We need 1,200 shafts a year for the direct-drive rotors of a crop-spraying drone, turning at up to 3,840 rpm in wet air and lifting 137 N. Upwards from the lower bearing's underside, each runs in two bearings of 12 mm bore at 0 to 6 and 25 to 31 mm, passes a loose 12.2 mm spacer, and is fixed in a rotor cap of 12 mm bore between 37 and 43 mm; above that it centres a propeller hub of 16 mm bore, 18 mm high, and then a 3 mm bar of 8 mm bore. A standard 12 mm shaft circlip under the lower bearing keeps the rotor from lifting out, and the hub is bolted to the cap, so torque does not pass through the shaft.

Torque bypasses the shaft, so it only has to guide and hold the rotor. The bearings set its 12 mm. Lift puts just 137 / 104 = 1.3 MPa on the circlip groove's 11.5 mm core.

303 stainless resists the wet and turns well. The bearing length is 11.985, so it slides through both inner rings at assembly. A short taper leads to 12.035 in the cap, a press of 0.035 mm.

The press does not carry the lift alone. A 15.95 mm head, 3 mm high, sits on the cap, so the cap pushes up against solid metal. The same head centres the hub. A 7.95 mm stub runs on to 64 mm and centres the bar.

The groove is 1.1 wide for a 1 mm ring, its lower side 1 mm under the bearing. Another 2.5 mm of shaft below backs the ring. The shaft is turned from 18 mm bright bar; 16 mm bar would leave only 0.025 mm a side on the head, too little to turn it true to the bearing length, and the head centres the hub.

The part in CadQuery (millimetres):

```python
"""Motor shaft."""

import cadquery as cq

CAP_TOP = 43
CAP_UNDER = 37
SHAFT_END, SHAFT_FIT, SHAFT_PRESS, SHAFT_HEAD_D, SHAFT_HEAD_H, SHAFT_STUB_D = -3.5, 11.985, 12.035, 15.95, 3, 7.95  # it slides through the bearings; s6 in the cap
CLIP_D, CLIP_W, CLIP_T = 11.5, 1.1, 1  # DIN 471 for a 12 shaft
HUB_T = 7
HUB_GAP = 11
HUB_BAR_T = 3
HUB_H = HUB_T + HUB_GAP + HUB_BAR_T


def turned(*profile):
    """A solid of revolution about z from its corners (r, z)."""
    return cq.Workplane("XZ").polyline(profile).close().revolve(360, (0, 0), (0, 1))


r, top = SHAFT_FIT / 2, CAP_TOP + HUB_H

result = turned((0, SHAFT_END), (r - 0.5, SHAFT_END), (r, SHAFT_END + 0.5), (r, -CLIP_T), (CLIP_D / 2, -CLIP_T), (CLIP_D / 2, CLIP_W - CLIP_T),
                (r, CLIP_W - CLIP_T), (r, CAP_UNDER - 1), (SHAFT_PRESS / 2, CAP_UNDER), (SHAFT_PRESS / 2, CAP_TOP), (SHAFT_HEAD_D / 2, CAP_TOP),
                (SHAFT_HEAD_D / 2, CAP_TOP + SHAFT_HEAD_H - 0.5), (SHAFT_HEAD_D / 2 - 0.5, CAP_TOP + SHAFT_HEAD_H), (SHAFT_STUB_D / 2, CAP_TOP + SHAFT_HEAD_H),
                (SHAFT_STUB_D / 2, top - 0.5), (SHAFT_STUB_D / 2 - 0.5, top), (0, top))
```
